- One of three equal cranks that carry a shaking platform round a circle of 1 mm radius, at up to 1,200 rpm.
- Datum: shaft axis, at the lower face of the lower bearing; z up.
- Lower bearing 608 (bore 8), z 0 to 7. Upper bearing 6900 (bore 10), z 26 to 32; its outer ring rests on a shoulder below it.
- Platform bearing 626 (bore 6, 6 wide), z 63.5 to 69.5, 1 mm off the axis. Its inner ring must be clamped.
- Bore-10 parts slide on from above: a pulley hub at z 35.5 to 50.5 and a counterweight at z 52 to 60. The weight must point exactly away from the offset.
- Nothing below z -3.5.
- Loads: up to 14 N sideways at the platform bearing, 9 N down, 0.08 N·m of torque, and up to 20 N of belt pull at z 46.
- 4,500 a year.

The platform runs true only if all throws are equal and the bearings sit tight. The shaft is therefore one piece of C45, turned, with both bearing seats ground in one holding to 0.005 mm over bore size. Reliefs at the shoulders let the wheel run out.

Between the seats and above them the shaft is 9.97 mm, so pulley and weight slide on. A 12.5 mm collar rests on the upper bearing and carries the platform's weight. A clip groove under the lower bearing stops the shaft lifting.

Pin and flat are milled in one set-up, which keeps the weight in phase with the throw. The pin is 5.8 mm long, 0.2 less than its bearing, so an M3 screw and washer clamp the inner ring. A 9 mm step below touches that ring alone.

With 14 N acting 37.5 mm above the upper bearing and 20 N of belt pull 17 mm above it, a 10 mm shaft bends about 0.006 mm.

The model, in FreeCAD:

```python
"""Eccentric shaft."""

import FreeCAD as App
import Part
from FreeCAD import Vector

THROW = 1
SHAFT_GRIP = 0.005
BLOCK_H = 32
UPPER_SEAT = 6
SHAFT_D, SHAFT_SLIP, SEAT_D, JOURNAL_D, JOURNAL_L, TAIL = 10, 0.03, 10 + SHAFT_GRIP, 8 + SHAFT_GRIP, 7, 3  # heights on the shaft count from the lower face of the lower bearing
CLIP_D, CLIP_W, FLAT_FROM, FLAT_X, SHOULDER, PIN_D, PIN_L = 6, 0.75, 34.5, 4.5, 63.5, 5.98, 5.8
SEAT_FROM, SHAFT_COLLAR = BLOCK_H - UPPER_SEAT - 1, (12.5, 1.5)
RELIEF_W, RELIEF_DEEP, STEP_D, STEP_H = 0.7, 0.2, 9, 3


def pin(at, d, z0, z1):
    """An upright round of diameter d between z0 and z1."""
    return Part.makeCylinder(d / 2, abs(z1 - z0), Vector(*at, min(z0, z1)))


r, j, slip = SEAT_D / 2, JOURNAL_D / 2, (SHAFT_D - SHAFT_SLIP) / 2
collar_r, collar_top = SHAFT_COLLAR[0] / 2, BLOCK_H + SHAFT_COLLAR[1]

# clip groove, 608 and 6900 seats with reliefs at their shoulders, collar, sliding length for pulley and counterweight
points = [
    (0, -TAIL), (j - 0.5, -TAIL), (j, 0.5 - TAIL),
    (j, -CLIP_W), (CLIP_D / 2, -CLIP_W), (CLIP_D / 2, 0), (j, 0),
    (j, JOURNAL_L - RELIEF_W), (j - RELIEF_DEEP, JOURNAL_L - RELIEF_W), (j - RELIEF_DEEP, JOURNAL_L),
    (slip - 0.2, JOURNAL_L), (slip, JOURNAL_L + 0.2), (slip, SEAT_FROM), (r, SEAT_FROM),
    (r, BLOCK_H - RELIEF_W), (r - RELIEF_DEEP, BLOCK_H - RELIEF_W), (r - RELIEF_DEEP, BLOCK_H),
    (collar_r, BLOCK_H), (collar_r, collar_top), (slip, collar_top),
    (slip, SHOULDER), (0, SHOULDER), (0, -TAIL),
]
profile = Part.Face(Part.makePolygon([Vector(x, 0, z) for x, z in points]))
shaft = profile.revolve(Vector(0, 0, 0), Vector(0, 0, 1), 360)

# bears on the 626's inner ring alone
around_step = pin((0, 0), 2 * SHAFT_D, SHOULDER - STEP_H, SHOULDER).cut(
    pin((THROW, 0), STEP_D, SHOULDER - STEP_H, SHOULDER))
shaft = shaft.cut(around_step)

# the flat sets the counterweight opposite the pin
shaft = shaft.cut(Part.makeBox(2, SHAFT_D, SHOULDER, Vector(FLAT_X, -SHAFT_D / 2, FLAT_FROM)))

crank = pin((THROW, 0), PIN_D, SHOULDER, SHOULDER + PIN_L)
top_edges = [e for e in crank.Edges if e.CenterOfMass.z > SHOULDER + PIN_L - 0.01]
shaft = shaft.fuse(crank.makeChamfer(0.3, top_edges))

shaft = shaft.cut(pin((THROW, 0), 3, SHOULDER + PIN_L, SHOULDER + PIN_L - 8))
shaft = shaft.cut(pin((THROW, 0), 2.5, SHOULDER, SHOULDER + PIN_L - 11))

result = shaft
Part.show(result)
```
